One plate closes the top of a robot's vertical axis, takes the ball screw's thrust of 650 N either way and carries the motor; 200 a year. From the screw's axis (y backward, z = 0 at the body's upper end), the 76 mm wide body has M3 threads at (±34, 1) and (±34, 29); the screw has two angular-contact bearings 8 x 22 x 7 mm, clamped from below by a 40 x 30 mm retainer with M3 screws at (±15, ±8), and above them a locknut 16 mm across and 9 mm high. The motor, 57 mm square, hangs down at y = 75 from a slotted plate with M4 screws at (±24, 39) and (±24, 111), and shifts 1.5 mm each way to tension its belt, whose pulleys start at z = 24. Also to be held are a 42 x 2 mm cover strip at y = −17, an M4 bumper at (23.5, 22) and a chain bracket at (−2, 117) and (14, 117), all from below, a terminal block at (−23, ±11) on top, and a cap at the sides, with M3 screws at y = 15 and y = 112, z = 5. The lead of a home switch in the body comes up through the plate at (−22, 28) to the terminal block.

Thrust and belt pull meet here, so bearings and motor share one solid plate of 6061, milled, with the bearing seat bored from below.

The seat is 22 mm across and 13.6 mm deep. The 14 mm pair stands 0.4 mm out, so the retainer clamps the outer rings and not the plate. An 18 mm hole above leaves a shoulder and clears the locknut by 1 mm all round. The plate is 22 mm thick, so the nut ends 0.6 mm above it, 1.4 mm under the pulley.

When the screw pushes down, its reaction lifts the plate. The front two of the four M3 screws then take 650 / 4 + 650 × 15 × 14 / 784 = 337 N each, or 67 MPa. Their heads are sunk 4 mm, clear of the motor plate.

The motor's window is 59 x 62 mm: 1 mm of room at each side, and 2.5 mm along y for tensioning. M3 threads in the sides hold the cap.

The part in CadQuery (millimetres):

```python
"""Z top."""

import math
import cadquery as cq

PITCH = {3: 0.5, 4: 0.7, 5: 0.8, 6: 1, 8: 1.25}
CLEAR = {3: 3.4, 4: 4.5, 5: 5.5, 6: 6.6, 8: 9}
COUNTERBORE = {3: 6, 4: 8, 5: 9.5, 6: 11}
LEAD_IN = 0.5
BOTH = (-1, 1)
MOTOR_WINDOW = 59
Z_W = 76
Z_NOSE = -20
Z_CORNER = 11
Z_COVER_W, Z_COVER_T, Z_COVER_Y, Z_GROOVE = 42, 2, -17, 2
Z_PORTS = [(s * 34, y) for s in BOTH for y in (1, 29)]
Z_BUMPERS = ((23.5, 3), (23.5, 22))
Z_TOP_T = 22
Z_TOP_BACK = 124
Z_MOTOR_Y = 75
THRUST_D = 22
THRUST_W = 7
RETAINER_HOLES = [(s * 15, t * 8) for s in BOTH for t in BOTH]
THRUST_PROUD = 0.4  # the pair stands so far out of its seat, so that the retainer clamps the outer rings
Z_MOTOR_SCREWS = [(s * 24, Z_MOTOR_Y + t * 36) for s in BOTH for t in BOTH]
Z_LEAD_HOLE = (-22, 28)
JUNCTION_AT = (-23, 0)
JUNCTION_PITCH = 22
CAP_SCREWS = [(15, 5), (112, 5)]
BRACKET_SCREWS = [(-2, 117), (14, 117)]


def drilled(body, start, points, d, depth):
    """Holes from the start plane; the sign of the depth is along its normal."""
    return body.copyWorkplane(start).pushPoints(points).circle(d / 2).cutBlind(depth)


def tapped(body, start, points, m, depth):
    """A thread at its major diameter; under it the tap drill goes three pitches further."""
    body = drilled(body, start, points, m, depth)
    return drilled(body, start, points, m - PITCH[m], depth + math.copysign(3 * PITCH[m], depth))


def z_outline(back):
    """The plan of the Z unit's ends, anticlockwise from the left rear corner."""
    half, nose, corner = Z_W / 2, Z_NOSE, Z_CORNER
    return [(-half, back), (-half, nose + corner), (corner - half, nose), (half - corner, nose), (half, nose + corner), (half, back)]


bottom = cq.Workplane("XY")
top = cq.Workplane("XY", origin=(0, 0, Z_TOP_T))

window = (
    cq.Workplane("XY")
    .center(0, Z_MOTOR_Y)
    .rect(MOTOR_WINDOW, MOTOR_WINDOW + 3)
    .extrude(Z_TOP_T)
    .edges("|Z")
    .fillet(6.5)
)
groove = (
    cq.Workplane("XY")
    .center(0, Z_COVER_Y)
    .slot2D(Z_COVER_W - 0.6 + Z_COVER_T + 0.2, Z_COVER_T + 0.2)
    .extrude(Z_GROOVE, both=True)
)

# 708A pair, H7
seat = 2 * THRUST_W - THRUST_PROUD
bore = (
    cq.Workplane("XZ")
    .polyline([
        (0, 0),
        (THRUST_D / 2 + LEAD_IN, 0),
        (THRUST_D / 2, LEAD_IN),
        (THRUST_D / 2, seat),
        (18 / 2, seat),
        (18 / 2, Z_TOP_T),
        (0, Z_TOP_T),
    ])
    .close()
    .revolve(360, (0, 0), (0, 1))
)

part = (
    cq.Workplane("XY")
    .polyline(z_outline(Z_TOP_BACK))
    .close()
    .extrude(Z_TOP_T)
    .cut(window)
    .cut(groove)
    .cut(bore)
)
part = tapped(part, bottom, RETAINER_HOLES, 3, 8)
part = tapped(part, bottom, [Z_BUMPERS[1], *BRACKET_SCREWS], 4, 9)
part = part.copyWorkplane(top).pushPoints(Z_PORTS).cboreHole(CLEAR[3], COUNTERBORE[3], Z_TOP_T - 18)
part = tapped(part, top, Z_MOTOR_SCREWS, 4, -9)
part = tapped(part, top, [(JUNCTION_AT[0], JUNCTION_AT[1] + s * JUNCTION_PITCH / 2) for s in BOTH], 3, -8)
part = drilled(part, top, [Z_LEAD_HOLE], 9, -Z_TOP_T)
for s in BOTH:
    side = cq.Workplane("YZ", origin=(s * Z_W / 2, 0, 0))
    part = tapped(part, side, CAP_SCREWS, 3, -s * 6)

result = part
```
